The lower half of a drone's battery case holds three cells, together 100 × 30 × 24 mm, and drops into a bay; the 180 g pack must stay in upside down and tilt out nose first. Distances run forward from the plug's axis and up from the bay's floor. The bay is 33.1 mm wide, opening 0.02 mm a side per millimetre of height, from a front wall at 123.9 to a slope from 18.0 to 9.5 that climbs to a deck at height 16.5, with a 9.4 × 17.8 mm hole for the plug; a 12 mm spring lifts with 5 N at 108.5, the floor has a 6.4 mm hole at 57.5, and a 5.8 mm wide latch bolt, sloping 24° down forward, has its tip at 122.7, height 24.1. The plug, 5.9 × 14.3 mm, hangs from 16.5 to 9.7 under a board at 19.5; a 13 mm wide clip straddles the rear wall at -13.5, seated at 21.3, and a cover closes the case for good at 23.0. 1,500 a year.

A closed case for soft cells wants a tough, weldable plastic: polycarbonate, injection moulded with 1.1 mm walls and 0.25 mm of play to the bay's sides.

The underside follows the bay but stands only on the rear deck and on a 0.3 mm pad over the lifting spring, so the pack can't rock on a long floor. The boss at the sprue is as high as the pad, but hangs free in the floor's hole. The front wall leans 5°, which lets the nose swing up past the bay's wall.

At the front a pocket, walled off from the cells, takes the bolt. The bolt bears on a land in it with 0.3 mm of play. A notch in the rear wall sets the clip's height.

A tapered collar surrounds the plug, leads it into the deck's hole and guards its contacts. Two pegs locate the board.

At the rim, the outer 0.5 mm of the wall stands full height, and the rest steps down by 0.8 mm. A ridge 0.35 mm high on that step melts when the cover is welded on by ultrasound.

The model, in CadQuery:

```python
"""Battery tray. X forward, y left, z up; the plug's axis is at x = -67.5, and the bay's floor at z = 26.5."""

import math
import cadquery as cq

DRAFT = 1.0
TAIL = -81
BAY_FRONT, BAY_FLOOR, BAY_DECK, BAY_HALF, BAY_SLOPE = 56.4, 26.5, 43, 16.55, 0.02
BAY_RAMP = (-49.5, -58)                      # foot and top of the slope up to the deck
PILOT_PLAY = 0.05
EJECT_X = 41
SOCKET_X = -67.5
PLUG = (5.9, 14.3)
PLUG_LOW = 36.2
PACK, PACK_HOLES = (-78, -51.5, 13.5, 46, 1.0), [(-75.4, 10.8), (-75.4, -10.8)]
PACK_SEAM = 49.5
PACK_WALL = 1.1
PACK_PLAY = 0.25
CATCH_PLAY = 0.3
PACK_FLOOR = BAY_FLOOR + 0.3                 # the pack stands only on the deck and on a pad under its nose
STEP_IN = 0.5
STEP_DEEP = 0.8
RIDGE_WIDE = 0.4
RIDGE_HIGH = 0.35
TRAY_LEAN, TRAY_GATE_X = 5, -10              # its front leans, so that the pack can tilt out
NECK_HALF = 6.5
CLIP_SEAT = 47.8
LATCH_AT = (72, 0, 49.7)
LATCH_SLOPE = 24
LATCH_PAD = 3.85
BOLT_TOP = -LATCH_PAD - 0.15
BOLT_THICK = 2
BOLT_TIP = -15.7
LATCH = cq.Plane.XY(origin=LATCH_AT).rotated((0, LATCH_SLOPE, 0))


def lean(height, degrees=DRAFT):
    return abs(height) * math.tan(math.radians(degrees))


def turned(profile, x=0, y=0):
    """An (r, z) outline revolved about an upright axis."""
    return cq.Workplane("XZ").polyline(profile).close().revolve(360, (0, 0), (0, 1)).translate((x, y, 0))


def post(x, y, z0, z1, d, draft=DRAFT):
    """A boss or cored hole, d across at z0, that narrows toward z1 (widens, if the draft is negative)."""
    return turned([(0, z0), (d / 2, z0), (d / 2 - lean(z1 - z0, draft), z1), (0, z1)], x, y)


def block(x0, x1, y0, y1, z0, z1, draft=DRAFT):
    """A rectangle drawn at z0 and extruded to z1, narrowing by the draft."""
    length, width, narrowing = x1 - x0, y1 - y0, 2 * lean(z1 - z0, draft)
    return (
        cq.Workplane("XY", origin=((x0 + x1) / 2, (y0 + y1) / 2, z0))
        .rect(length, width)
        .workplane(offset=z1 - z0)
        .rect(length - narrowing, width - narrowing)
        .loft(ruled=True)
    )


def round_plug(grow, z0, z1, draft=DRAFT):
    """The outline of the battery's plug, grown on all sides."""
    x, y = (side / 2 + grow for side in PLUG)
    return block(SOCKET_X - x, SOCKET_X + x, -y, y, z0, z1, draft)


PACK_HALF = BAY_HALF - PACK_PLAY + BAY_SLOPE * (PACK_SEAM - BAY_FLOOR)
PACK_FRONT = BAY_FRONT - PACK_PLAY + BAY_SLOPE * (PACK_SEAM - BAY_FLOOR)
POCKET_X, POCKET_HALF = PACK_FRONT - 2, 3.3  # the bolt's pocket, walled off from the cells


def rim(inward):
    """The pack's outline at its seam, moved inward."""
    return TAIL + inward, PACK_FRONT - inward, inward - PACK_HALF, PACK_HALF - inward


def weld_gaps(grow):
    """The step joint runs all round, but for the tail clip and the bolt's pocket."""
    def gap(x, half):
        return block(x - 2, x + 2, -half - grow, half + grow, PACK_SEAM - 2, PACK_SEAM + 1, -3 if grow else 3)
    return gap(TAIL, NECK_HALF - 1).union(gap(PACK_FRONT, POCKET_HALF + 1))


def tray_body(wall=0.0):
    top, floor, deck_z = PACK_SEAM + wall, PACK_FLOOR + wall, BAY_DECK + wall
    foot, head = (x + PACK_PLAY + 0.6 * wall for x in BAY_RAMP)
    half, down = PACK_HALF - wall, lambda z: BAY_SLOPE * (PACK_SEAM - z)
    front = lambda z: PACK_FRONT - wall - math.tan(math.radians(TRAY_LEAN)) * (PACK_SEAM - z)
    nose, blend, angle = front(floor), 1.4 - wall, math.radians(TRAY_LEAN)
    side = (
        cq.Workplane("XZ")
        .moveTo(front(top), top)
        .lineTo(nose + blend * math.sin(angle), floor + blend * math.cos(angle))
        .bezier([(nose, floor), (nose - blend, floor)], includeCurrent=True)
        .lineTo(foot, floor)
        .lineTo(head, deck_z)
        .lineTo(TAIL + wall + down(deck_z), deck_z)
        .lineTo(TAIL + wall + down(top), top)
        .close()
        .extrude(60, both=True)
    )
    high, low = half - down(55), half - down(24)
    section = (
        cq.Workplane("YZ")
        .polyline([(high, 55), (low, 24), (-low, 24), (-high, 55)])
        .close()
        .extrude(90, both=True)
    )
    return side.intersect(section)


def clip_notch():
    # In the tray's rear wall. Its floor sets the tail clip's height and takes the hook's pull
    return block(TAIL, TAIL + 2, -NECK_HALF - PILOT_PLAY, NECK_HALF + PILOT_PLAY, CLIP_SEAT, PACK_SEAM + 1, -3.5)


def director():
    """The ridge on the floor of the tray's step, drawn as moulded: the weld melts its tip into the cover."""
    middle, low = (STEP_IN + lean(STEP_DEEP, 3) + PACK_WALL) / 2, PACK_SEAM - STEP_DEEP
    slope = math.degrees(math.atan((RIDGE_WIDE / 2 - 0.02) / RIDGE_HIGH))
    flank = lambda way: block(*rim(middle + way * RIDGE_WIDE / 2), low, low + RIDGE_HIGH, -way * slope)
    return flank(-1).cut(flank(1)).cut(weld_gaps(1.5))


tray = (
    tray_body()
    .cut(tray_body(PACK_WALL))
    .cut(block(*rim(STEP_IN), PACK_SEAM, PACK_SEAM - STEP_DEEP, 3).cut(weld_gaps(0)))
    .cut(clip_notch())
    .union(director())
    .union(block(EJECT_X - 8, EJECT_X + 8, -12, 12, PACK_FLOOR, BAY_FLOOR, 30))
    .union(post(TRAY_GATE_X, 0, PACK_FLOOR, BAY_FLOOR, 4.5, 30))
)
for x, y in PACK_HOLES:
    tray = tray.union(turned([
        (0, BAY_DECK + 0.5), (2, BAY_DECK + 0.5), (1.95, PACK[3]), (1, PACK[3]),
        (1, PACK[3] + 1.6), (0.7, PACK[3] + 2.2), (0, PACK[3] + 2.2),
    ], x, y))

# the floor of the bolt's pocket, with the land that the bolt bears on
bolt = LATCH.toWorldCoords((BOLT_TIP, 0, BOLT_TOP - BOLT_THICK))
land_z = bolt.z - lean(PACK_FRONT - bolt.x, LATCH_SLOPE) - CATCH_PLAY
tray = tray.union(
    block(POCKET_X - 1, PACK_FRONT + 1, -POCKET_HALF - 1.05, POCKET_HALF + 1.05, PACK_SEAM, BAY_FLOOR, -0.55)
    .intersect(tray_body(STEP_IN / 2))
).union(block(POCKET_X + 0.4, PACK_FRONT, 0.4 - POCKET_HALF, POCKET_HALF - 0.4, PACK_SEAM, land_z))

# a tapered collar guards the plug and leads it into the deck; the plug bears under the floor, and the board on a sleeve above it
tray = (
    tray.union(round_plug(1.6, BAY_DECK, PLUG_LOW - 0.2, 3.7))
    .union(round_plug(0.4, BAY_DECK + 0.5, PACK[3]))
    .cut(round_plug(PILOT_PLAY, BAY_DECK, PLUG_LOW - 1, -0.7))
    .cut(round_plug(-0.75, BAY_DECK, PACK[3] + 1, -0.6))
)

result = tray
```
